Weld current, 700 A continuously, has to pass from a turning steel table into a copper tube below it. This part joins the two, and also centres the table.

Datum is the table's underside. The table is 25 mm thick and has a bore of Ø60 and six M8 threads on Ø80, 15.5 mm deep. Below the datum, an insulating bush with a bore of Ø100 and a depth of 12 mm is fixed to the drive; the table must be guided by it. The copper tube comes from below. Its upper end is Ø47.85 with a bore of Ø30, reaches 18 mm above the datum, and must be joined for good, with as little resistance as possible.

Fixtures centre on the table's middle and need a passage of Ø25 through it. Nothing may stand above the table's face. The air is dusty and sometimes damp. We make 60 a year.

A stepped ring does all three jobs. Its flange, 99.85 mm across and 12 mm thick, sits in the 100 mm bush and is screwed against the table's underside. Its neck, Ø59.96, fits the table's bore and ends level with the face. Table and bush are thus centred by one turned piece.

The flange touches the table over about 4,400 mm² after the screw holes, so 700 A makes only 0.16 A/mm². Six M8 × 25 screws press it on and reach 13 mm into the table.

The copper tube enters a socket of Ø48, 30 mm deep. The gap of 0.075 mm all round draws in silver solder, which gives a lasting joint. Above the socket the bore narrows to the 25 mm passage; the step stops the tube.

Brass conducts well enough at this size, turns easily and takes silver solder. Nickel plating keeps the contact face from tarnishing.

The model, in CadQuery:

```python
"""Current ring. z points up; the datum, the table's underside, is at z = 58 (TABLE_Z)."""

import math
import cadquery as cq


def circle_of(count, diameter, start=0, centre=(0, 0)):
    """Evenly spaced places on a pitch circle."""
    angles = [math.radians(start + 360 * k / count) for k in range(count)]
    return [(centre[0] + diameter / 2 * math.cos(a), centre[1] + diameter / 2 * math.sin(a)) for a in angles]


SLIP = 0.04
LEAD_IN = 1
CLEAR = {3: 3.4, 4: 4.5, 5: 5.5, 6: 6.6, 8: 9, 10: 11, 12: 13.5, 16: 17.5}
OUTPUT_Z = 31
HUB_THICK = 25
HUB_Z = OUTPUT_Z + HUB_THICK
TABLE_THICK = 25
TABLE_BORE = 60
INSULATION = 2
TABLE_Z = HUB_Z + INSULATION
TABLE_FACE = TABLE_Z + TABLE_THICK
RING_D = 100
RING_Z = 46
RING_BORE = 25
RING_SOCKET_Z = 76
RING_SCREWS = circle_of(6, 80)
JOURNAL_D = 48
RING_OUTSIDE = [(TABLE_BORE - 1, TABLE_FACE), (TABLE_BORE - SLIP, TABLE_FACE - 0.5), (TABLE_BORE - SLIP, TABLE_Z), (RING_D - 0.15, TABLE_Z), (RING_D - 0.15, RING_Z)]
RING_INSIDE = [(JOURNAL_D + 2, RING_Z), (JOURNAL_D, RING_Z + LEAD_IN), (JOURNAL_D, RING_SOCKET_Z), (RING_BORE, RING_SOCKET_Z), (RING_BORE, TABLE_FACE)]


def section(points):
    """The half section of a round piece, from (diameter, z)."""
    return cq.Workplane("XZ").polyline([(d / 2, z) for d, z in points]).close()


ring = (
    section(RING_OUTSIDE + RING_INSIDE)
    .revolve(360, (0, 0, 0), (0, 1, 0))
    .copyWorkplane(cq.Workplane("XY", origin=(0, 0, TABLE_FACE)))
    .pushPoints(RING_SCREWS)
    .hole(CLEAR[8])
)

result = ring
```
